- Two push rods tilt a robot's foot. This shaft crosses the heel and joins them to it.
- Datum: the shaft's middle, x along it.
- Foot: an aluminium boss, 22 mm wide about the middle, with a round end of 10 mm radius. The shaft is fixed in it for good.
- Rods: each ends in a ball joint centred at x ±46. Over its hardened spacers the joint is 18 mm wide; the spacers' end faces are 13 mm across. An M6 × 25 screw passes through each from outside and must clamp it firmly.
- Load: up to 1.6 kN from each rod, square to the shaft, in either direction and at every step.
- Indoor use. 600 a year.

Each rod pulls 35 mm outside the boss, so the shaft bends by 1.6 kN × 35 mm = 56 N m at the boss's face. At 12 mm diameter that is 56 N m / 170 mm³ = 330 MPa, reversed at every step. 42CrMo4, quenched and tempered to 1100 MPa, bears that once, but not for good: turned, it endures some 460 MPa, and at the edge of a boss, where the two can rub, only half of that can be counted on, 230 MPa. Merely turned, the shaft would miss by 100 MPa. So it is nitrided, 0.3 mm deep, which nearly doubles what such an edge endures, to some 430 MPa. The threads are masked for it. The seat grows by a hundredth or two, and is turned that much smaller, to measure 11.98 mm afterwards. A 10 mm shaft would see some 570 MPa. A thicker one would thin the boss, which keeps 4 mm round a 12 mm bore.

The ball joints' inner faces lie at x ±37, so the shaft is 74 mm long and the joints clamp straight against its ends.

Each end is tapped M6, with 8.6 mm of full thread for the 7 mm that the screw reaches in. The holes stop well outside the boss, so the most strained section stays solid.

It is turned from bar, with the seat in one pass. Once nitrided, the seat lies 0.02 mm under the bore for retaining compound. Small chamfers lead it in. Blackening is enough indoors.

The part in OpenSCAD (millimetres):

```openscad
// Heel shaft. It is drawn upright about its middle: z here is the brief's x. All but its threads is nitrided, 0.3 deep; the sizes are those afterwards.

$fn = 96;

GAP = 1;  // between two links that turn on each other
SLIP = 0.02;  // a ring or pin that is set in retaining compound

SHIN_HALF = 28;
ANKLE_CRANK_T = 8;
BALL_HALF = 9;
ROD_U = SHIN_HALF + GAP + ANKLE_CRANK_T + BALL_HALF;
HEEL_SHAFT_D = 12;
CHAMFER = 0.3;

// The ball bolts: M6 x 25, each clamping a ball
BOLT_D = 6;
BOLT_PITCH = 1;
BOLT_LENGTH = 25;
BOLT_GRIP = 2 * BALL_HALF;

eps = 0.3;

// Blind tapped hole, with the tap drill two pitches deeper; z = 0 lies under the screw's head, with z pointing out.
module tap(d, pitch, length, grip) {
    end = length + 1.6 * pitch;
    translate([0, 0, -end])
        cylinder(d = d, h = end - grip + eps);
    translate([0, 0, -end - 2 * pitch])
        cylinder(d = d - pitch, h = 2 * pitch + eps);
}

module heel_shaft_profile() {
    half = ROD_U - BALL_HALF;
    r = (HEEL_SHAFT_D - SLIP) / 2;
    polygon([
        [0, -half],
        [r - CHAMFER, -half],
        [r, -half + CHAMFER],
        [r, half - CHAMFER],
        [r - CHAMFER, half],
        [0, half]
    ]);
}

difference() {
    rotate_extrude()
        heel_shaft_profile();
    for (way = [0, 1])
        mirror([0, 0, way])
            translate([0, 0, ROD_U + BALL_HALF])
                tap(BOLT_D, BOLT_PITCH, BOLT_LENGTH, BOLT_GRIP);
}
```
